The lid closes a chiller's welded bath and carries its pump, cooling coil and filler. Positions are x right and y back from the lid's centre, in mm.

- Tank: 1 mm stainless walls, 280 x 232 outside, joined to the lid for good.
- Pump: 126 across, hung from a plate 146 square centred at (-46, 0). It must lift out with its plate while the coil stays. The plate sits on a soft gasket and is held by four M4 studs, 64 each way from its centre.
- Coil: 8 mm tubes pass through at (-128, 85) and (50, 85).
- Vent: a 12 mm pipe passes through at (-128, -103).
- Filler: a tube 70 outside and 67 inside stands at (75, -6).
- Cable-tie studs, M4, at (130, 69) and (130, -81).

Pump and plate weigh about 3.3 kg, and the motor turns at 2,800 rpm. The bath is water or glycol at 0 to 40 °C. 1,500 a year.

Pump, coil, filler and vent all enter the bath through this sheet, yet only the pump may come out again. I make it flat, 280 x 232 mm, laser-cut from 2 mm stainless 304 so that tank, coil and pipes can be welded to it.

**Hatch:** 130 mm square, which lets the 126 mm pump pass with 2 mm a side. The 146 mm plate then has a seat 8 mm wide for its gasket. The corners have a 28 mm radius. With square corners the studs, at 64 mm, would stand in the opening; now each has 10 mm from its centre to the edge.

**Pipe holes:** 12.3 and 8.3 mm, which leaves 0.15 mm a side for fitting before the weld.

**Filler hole:** 67 mm, equal to the tube's bore, so the tube stands on the lid and no ledge holds liquid.

**Thickness:** the hatch leaves only a frame to carry the pump. Bending stiffness grows with the cube of thickness, so 2 mm is eight times as stiff as the 1 mm walls.

The model, in FreeCAD:

```python
"""Tank lid. The origin is level with its underside, 231 mm in front of the lid's centre."""

import FreeCAD as App
import Part
from FreeCAD import Vector

WELD_PLAY = 0.3
TANK = (280, 232)
TANK_Y = 231
LID_T = 2
NECK_D = 70
NECK_WALL = 1.5
VENT_AT = (-128, 128)
HATCH = (130, 130, 28)
CAP_AT = (75, 225)
PUMP_X = -46
COIL_R = 85
COIL_IN, COIL_OUT, COIL_Y = -128, 50, TANK_Y + COIL_R
VENT_PIPE_D = 12
EVAPORATOR_D = 8


def pierce(sheet, d, places):
    """Round holes through a sheet that lies at the XY plane."""
    return sheet.cut([Part.makeCylinder(d / 2, 8, Vector(x, y, -4)) for x, y in places])


lid = Part.makeBox(TANK[0], TANK[1], LID_T, Vector(-TANK[0] / 2, TANK_Y - TANK[1] / 2, 0))

hatch = Part.makeBox(HATCH[0], HATCH[1], LID_T, Vector(PUMP_X - HATCH[0] / 2, TANK_Y - HATCH[1] / 2, 0))
hatch = hatch.makeFillet(HATCH[2], [e for e in hatch.Edges if e.BoundBox.ZLength > LID_T / 2])
lid = lid.cut(hatch)

lid = pierce(lid, VENT_PIPE_D + WELD_PLAY, [VENT_AT])
lid = pierce(lid, EVAPORATOR_D + WELD_PLAY, [(COIL_IN, COIL_Y), (COIL_OUT, COIL_Y)])
lid = pierce(lid, NECK_D - 2 * NECK_WALL, [CAP_AT])

result = lid
Part.show(result)
```
